- Outer cover for the right side of a blood draw machine about 1.5 m tall; 100 a year.
- Datum: x outward from the seam with the middle covers, y to the rear, z up from the ground.
- The middle covers, with a 2.5 mm edge plate beside them, end at x = 0. Seen from the side it hides them: front face y -355 at z 930, top z 1,490, rear y 580. A button pod on them reaches y -440 at the seam, from z 770 to 880.
- Two frame posts behind it: outer faces at x 101.5, y 40 to 80 and 530 to 570. Mounting pads take 28 mm beside each post, on the sides that face each other.
- A flat 3 mm panel covers its side, held by fourteen M3 screws at (y, z): (24, 1350), (112, 1419), (306, 1441), (496, 1446), (-71, 1055), (-146, 730), (-114, 432), (-54, 170), (22, 110), (260, 110), (484, 110), (561, 480), (561, 783), (561, 1086).
- Fitters reach the inside between the posts once the panel is off.
- Smooth white show surface, flame-retardant, wiped with disinfectant. Stays within x 150.

A skin over a metre long and nearly 1.5 m high, a hundred times a year, cannot repay an injection tool. I vacuum-form it from 5 mm flame-retardant ABS over one mould, rout it and paint it. The dish has about 1.2 times the area of its outline, so 5 mm sheet thins to the 4 mm wall drawn, on average; 4 mm sheet would leave 3.3.

Forming wants an open dish, so the rim's walls lean in by about 1 in 20 and run into the flat through a broad, soft shoulder. The flat lies at x 109.5. Its inside is then at 105.5, which leaves 4 mm to the posts for scatter in the welded frame.

The service opening is 390 x 1,150 mm with 40 mm corners, from y 110 to 500. The mounting pads end at y 108 and begin again at 502, so the opening is as wide as they allow.

ABS this thin strips under M3 threads that are undone at every service. The fourteen holes are therefore 4 mm, for heat-set brass inserts. The lower edge is trimmed level at z 40, clear of the ground when the machine rolls.

The part in build123d (millimetres):

```python
"""Right shell. Drawn with x to the rear, y up from the ground and z outward from the seam: the brief's y, z and x.

LEFT_RIBS, the WING values and all that asks for hand < 0 serve the left shell and do nothing here.
"""

import math
from functools import cache
from build123d import *

SKIRT_Z = 40
WALL = 4
CHEEK_T = 2.5
BOND = 0.15  # glue line at the covers' trimmed edges, and how far the inserts stand proud under the panels
BAY_X, SHELL_DEPTH = 337, 109.5
SEAM_X = BAY_X + CHEEK_T + 2 * BOND
REAR_RIBS = [
    (150, 1490, 170, 1446, 85, 72), (380, 1501, 380, 1462, 85, 82), (510, 1500, 495, 1465, 85, 84),
    (578, 1497, 550, 1458, 85, 84), (599, 1445, 571, 1415, 80, 88), (598, 1370, 569, 1350, 75, 92),
    (598, 1200, 569, 1200, 75, 92), (598, 700, 569, 700, 75, 92), (598, 200, 569, 200, 75, 92),
    (598, -40, 569, -40, 75, 92), (598, -150, 555, -100, 70, 85), (250, -160, 300, -110, 70, 70), (-120, -150, 60, -100, 70, 70),
]
RIGHT_RIBS = [
    (-160, -40, 25, -40, 68, 70), (-200, 70, -25, 70, 68, 70), (-240, 190, -78, 190, 66, 66), (-278, 345, -116, 345, 62, 60),
    (-303, 500, -146, 490, 60, 56), (-311, 585, -158, 580, 58, 54), (-320, 635, -164, 640, 56, 48), (-348, 690, -167, 680, 52, 34),
    (-400, 715, -167, 710, 48, 20), (-437, 752, -162, 745, 46, 13), (-444, 820, -150, 805, 46, 12), (-438, 930, -126, 905, 46, 12),
    (-405, 1077, -92, 1040, 46, 12), (-366, 1215, -58, 1160, 46, 12), (-330, 1305, -28, 1260, 48, 12), (-265, 1380, -4, 1335, 54, 18),
    (-165, 1444, 20, 1395, 66, 38), (-30, 1476, 65, 1430, 80, 60), *REAR_RIBS,
]
LEFT_RIBS = [
    (-160, -40, -70, -40, 92, 88), (-200, 70, -110, 70, 92, 88), (-240, 190, -150, 195, 92, 88), (-278, 345, -190, 355, 92, 88),
    (-303, 500, -215, 510, 92, 88), (-311, 585, -225, 610, 92, 88), (-318, 640, -245, 685, 92, 88), (-355, 682, -310, 745, 90, 84),
    (-430, 682, -410, 765, 80, 55), (-510, 682, -490, 745, 70, 26), (-566, 686, -546, 722, 60, 12), (-597, 740, -577, 750, 55, 8),
    (-603, 820, -583, 820, 52, 9), (-588, 930, -568, 927, 52, 9), (-554, 1050, -533, 1044, 55, 9), (-523, 1155, -494, 1146, 68, 10),
    (-494, 1230, -445, 1210, 75, 12), (-450, 1292, -360, 1245, 70, 11), (-370, 1348, -260, 1275, 60, 13), (-280, 1384, -140, 1305, 56, 20),
    (-170, 1428, -20, 1375, 62, 36), (-30, 1474, 60, 1430, 80, 60), *REAR_RIBS,
]
WING_ROOT = (-SEAM_X, -335, 840)
WING_SPLAY = 0.375
WING_LEAN = 0.16
TIP_R = 18  # for the left shell only
WING = Plane(WING_ROOT, x_dir=(WING_SPLAY, 1, 0), z_dir=(1, -WING_SPLAY, WING_SPLAY * WING_LEAN))
PANEL_SCREWS = [(24, 1350), (112, 1419), (306, 1441), (496, 1446), (-71, 1055), (-146, 730), (-114, 432), (-54, 170), (22, 110), (260, 110), (484, 110), (561, 480), (561, 783), (561, 1086)]
HATCH_CORNERS = [(110, 180, 40), (110, 1330, 40), (500, 1330, 40), (500, 180, 40)]  # service opening behind each panel


def blend(points, u):
    """A point of the cubic B-spline over a ring of control points."""
    i = math.floor(u)
    t = u - i
    weights = ((1 - t) ** 3, 3 * t**3 - 6 * t * t + 4, -3 * t**3 + 3 * t * t + 3 * t + 1, t**3)
    return tuple(sum(w * points[(i + k - 1) % len(points)][c] for k, w in enumerate(weights)) / 6 for c in range(len(points[0])))


def dish_point(ribs, u, t):
    """Round the dish by u, and from its flat (t = 0) to its rim (1). A rib is its edge, shoulder, wall and rim points."""
    rib = blend(ribs, u)
    share = [math.comb(5, k) * t**k * (1 - t) ** (5 - k) for k in range(6)]
    weights = (share[0], share[1] + share[2], share[3] + share[4], share[5])
    return Vector(*(sum(w * rib[3 * k + c] for k, w in enumerate(weights)) for c in range(3)))


def poles(a, b, c, d):
    """Control points of the cubic through four points."""
    return [a, (b * 18 - a * 5 - c * 9 + d * 2) / 6, (c * 18 - d * 5 - b * 9 + a * 2) / 6, d]


def loop(points):
    """A closed wire of cubics, each through four of the points."""
    ring = [Vector(p) for p in (*points, points[0])]
    return Wire([Edge.make_bezier(*poles(*ring[k:k + 4])) for k in range(0, len(points), 3)])


def patches(rows):
    """Cubic faces, each through four by four of the points."""
    faces = []
    for i in range(0, len(rows) - 1, 3):
        for j in range(0, len(rows[0]) - 1, 3):
            across = [poles(*row[j:j + 4]) for row in rows[i:i + 4]]
            faces.append(Face.make_bezier_surface([poles(*column) for column in zip(*across)]))
    return faces


def dish(ribs, inset, bands, filler=0, fade=0, foot=-21):
    """The solid under a dished skin, inset below its show face. Its wall runs on past the rim, down to z = foot."""
    rows = []
    for t in (1.04 * k / (3 * bands) for k in range(3 * bands + 1)):
        row = []
        for u in (k / 3 for k in range(3 * len(ribs))):
            at = dish_point(ribs, u, t)
            normal = (dish_point(ribs, u + 1e-4, t) - at).cross(dish_point(ribs, u, t + 1e-4) - at).normalized()
            if not rows and not row:
                outward = math.copysign(1, normal.Z)
            row.append(at - (normal * outward if t else Vector(0, 0, 1)) * (inset + filler * (min(8 * t, 1) - fade * t**12)))
        rows.append([*row, row[0]])
    skirt = [(p, (Vector(p.X - q.X, p.Y - q.Y).normalized() * 0.08 - Vector(0, 0, 1)) * (p.Z - foot)) for p, q in zip(rows[-1], rows[-2])]
    rows += [[p + drop * (k / 3) for p, drop in skirt] for k in (1, 2, 3)]
    return Solid(Shell([Face(loop(rows[0][:-1])), Face(loop(rows[-1][:-1])), *patches(rows)]))


def wing_x(y, z):
    return WING_ROOT[0] + WING_SPLAY * (y - WING_ROOT[1] - WING_LEAN * (z - WING_ROOT[2]))


def side_plane(hand):
    """Where a side shell's rim lies: hand is 1 on the right and -1 on the left."""
    return Plane((hand * SEAM_X, 0, 0), x_dir=(0, hand, 0), z_dir=(hand, 0, 0))


def side_ribs(hand):
    ribs = []
    for y1, z1, y0, z0, level, wall in RIGHT_RIBS if hand > 0 else LEFT_RIBS:
        edge = Vector(hand * y0, z0, SHELL_DEPTH)
        rim = Vector(hand * y1, z1, min(max(-wing_x(y1, z1) - SEAM_X, 0), SHELL_DEPTH - TIP_R) if hand < 0 else 0)
        out = Vector(rim.X - edge.X, rim.Y - edge.Y)
        draft = out.normalized() * wall * 0.05
        ribs.append((*edge, *(edge + (out - draft) * (level / 100)), *(rim - draft + Vector(0, 0, wall)), *rim))
    return ribs


@cache
def side_body(hand, inset, filler=0, fade=0):
    """filler: how much lower the curved rim is formed, to be filled and sanded before painting; it thins by fade at the edge."""
    return dish(side_ribs(hand), inset, 8, filler, fade)


def rounded(corners):
    """A face through corners (x, y, radius)."""
    with BuildSketch(mode=Mode.PRIVATE) as outline:
        with BuildLine():
            Polyline([c[:2] for c in corners], close=True)
        make_face()
        for x, y, radius in corners:
            if radius:
                fillet(outline.vertices().sort_by_distance((x, y))[0], radius)
    face = outline.face()
    return face if face.normal_at().Z > 0 else -face


def handed(hand, points):
    return [(hand * p[0], *p[1:]) for p in points]


hand = 1

flat = Plane.XY.offset(SHELL_DEPTH)
with BuildPart() as shell:
    add(side_body(hand, 0))
    split(bisect_by=Plane.XY)
    split(bisect_by=Plane((0, SKIRT_Z, 0), z_dir=(0, 1, 0)))
    if hand < 0:
        split(bisect_by=Plane(side_plane(hand).location.inverse() * WING.location), keep=Keep.BOTTOM)
    add(side_body(hand, WALL), mode=Mode.SUBTRACT)
    with BuildSketch(flat):
        add(rounded(handed(hand, HATCH_CORNERS)))
    extrude(amount=2 * WALL, both=True, mode=Mode.SUBTRACT)
    with Locations(flat), Locations(handed(hand, PANEL_SCREWS)):
        Hole(2, 2 * WALL)  # for M3 heat-set inserts

result = shell.part
```
